A six-axis arm needs a foot between its mounting plate and its first joint. Datum: centre of the underside, z up.

Below is a flat plate with four M8 threads on a 132 mm circle at 45°, 135°, 225° and 315°, tightened to 20 N m, and two 8 mm dowels standing 8 mm proud at x = ±62. The joint's mating face is at z = 92.5. A V clamp joins the two there. It needs a lip 99 mm across and 2.6 mm thick at its edge, with a 15° rear flank down to a 93 mm neck, free for 6.5 mm from the face. The joint has slip holes for two 4 mm dowels, 42.8 mm from the axis at 10° and 170°, and a pilot 77.96 mm across that stands 2 mm into the foot.

A panel socket with an M12 × 1 thread enters from -y at z = 10, and its wires go up through the middle. Its shell earths the foot. Loads: 350 N m tilting and 200 N m about z, where the joint's brake slips. Splashes occur. 50 a year.

Tilting governs the screws: 4 × 350 / (4 × 0.132) = 2.7 kN on the worst one, against about 12.5 kN of preload at 20 N m. At the clamp's neck, the weakest ring, the stress is about 10 MPa.

The shape is round and hollow, so it is turned from thick 6061-T6 tube. A 149 mm skirt, 18 mm high, surrounds the screw circle, and a cone leads up to the lip. The bore is 108 mm at the bottom, which leaves room to turn the wires from the socket, and narrows to 78 mm under the lip, where it takes the joint's pilot.

Four pockets are milled down to a seat 12 mm above the plate. They open outward, so a key reaches each screw from above, and they leave 4.8 mm of wall to the bore. The plate's dowels get 8.05 mm holes, 9 mm deep. The two 4 mm dowels are pressed in here. Tumbling breaks the edges before anodising. The socket's hole is plugged in the anodising bath, so that its thread and seat stay bare and the shell earths the foot.

The model, in CadQuery:

```python
"""Foot."""

import math
import cadquery as cq

BASE_TO_SHOULDER = 162.5
EDGE = 0.3  # lead-in on turned corners
FLANK = 15
LARGE_LIP = dict(r=59, half=6.5, neck=46.5, lip=49.5, tip=2.6, bore=39, dowel=4, dowel_r=42.8)
DOWEL_ANGLES = (10, 170)  # not opposite, so that neighbours fit one way only; each dowel is two diameters long
DOWEL_SLIP = 0.05  # on the diameter, by an oversize reamer
LARGE = dict(branch_z=70)
FOOT_HEIGHT, FOOT_R, FOOT_SKIRT, FOOT_SEAT, FOOT_BOLT_R = BASE_TO_SHOULDER - LARGE["branch_z"], 74.5, 18, 12, 66
FOOT_BOLT_ANGLES, FOOT_POCKET_R, SOCKET_Z = (45, 135, 225, 315), 8.2, 10
FOOT_DOWELS = (-62, 62)
DRILL_POINT = 140
REAM_LEAD = 0.6


def polar(r, angle, z=0):
    return (r * math.cos(math.radians(angle)), r * math.sin(math.radians(angle)), z)


def reamed(d, depth):
    """What the drill and the reamer take away, from the origin up."""
    pilot = round(d - 0.2, 1)
    end = depth + REAM_LEAD
    tip = pilot / 2 / math.tan(math.radians(DRILL_POINT / 2))
    return (
        cq.Workplane("XZ")
        .polyline([(0, 0), (d / 2, 0), (d / 2, depth), (pilot / 2, depth), (pilot / 2, end), (0, end + tip)])
        .close()
        .revolve(360, (0, 0), (0, 1))
    )


def lip_root(c):
    return c["tip"] + (c["lip"] - c["neck"]) * math.tan(math.radians(FLANK))


def foot_profile():
    """Half of the foot's section, from (r, z) points."""
    c, top = LARGE_LIP, FOOT_HEIGHT
    return [
        (54, EDGE), (54 + EDGE, 0),
        (FOOT_R - EDGE, 0), (FOOT_R, EDGE),
        (FOOT_R, FOOT_SKIRT),
        (c["r"] - 0.5, top - c["half"]),
        (c["neck"], top - c["half"]),
        (c["neck"], top - lip_root(c)),
        (c["lip"], top - c["tip"]),
        (c["lip"], top - EDGE), (c["lip"] - EDGE, top),
        (c["bore"] + EDGE, top), (c["bore"], top - EDGE),
        (c["bore"], top - 14),
        (54, top - 30),
    ]


def foot_pocket(angle):
    """A bolt's pocket opens outward like a V with a round root."""
    return (
        cq.Workplane("XY", origin=(FOOT_BOLT_R + 1, 0, FOOT_SEAT))
        .polyline([(0, 0), (18, -14), (18, 14)])
        .close()
        .offset2D(FOOT_POCKET_R, "arc")
        .extrude(FOOT_HEIGHT)
        .rotate((0, 0, 0), (0, 0, 1), angle)
    )


foot = cq.Workplane("XZ").polyline(foot_profile()).close().revolve(360, (0, 0), (0, 1))
for angle in FOOT_BOLT_ANGLES:
    foot = foot.cut(foot_pocket(angle))

# Four M8 bolts on a circle of 132
foot = foot.cut(
    cq.Workplane("XY")
    .pushPoints([polar(FOOT_BOLT_R, a) for a in FOOT_BOLT_ANGLES])
    .circle(8.5 / 2)
    .extrude(FOOT_SEAT + 0.5)
)

# two locating holes
for x in FOOT_DOWELS:
    foot = foot.cut(reamed(8 + DOWEL_SLIP, 9).translate((x, 0, 0)))

# the socket's thread
foot = foot.copyWorkplane(cq.Workplane("XZ", origin=(0, -FOOT_R, SOCKET_Z))).cboreHole(12, 17, 2, 23)

# the lip's dowels
lip_dowel = reamed(LARGE_LIP["dowel"], LARGE_LIP["dowel"] + 0.2).rotate((0, 0, 0), (1, 0, 0), 180)
for angle in DOWEL_ANGLES:
    foot = foot.cut(lip_dowel.translate(polar(LARGE_LIP["dowel_r"], angle, FOOT_HEIGHT)))

result = foot
```
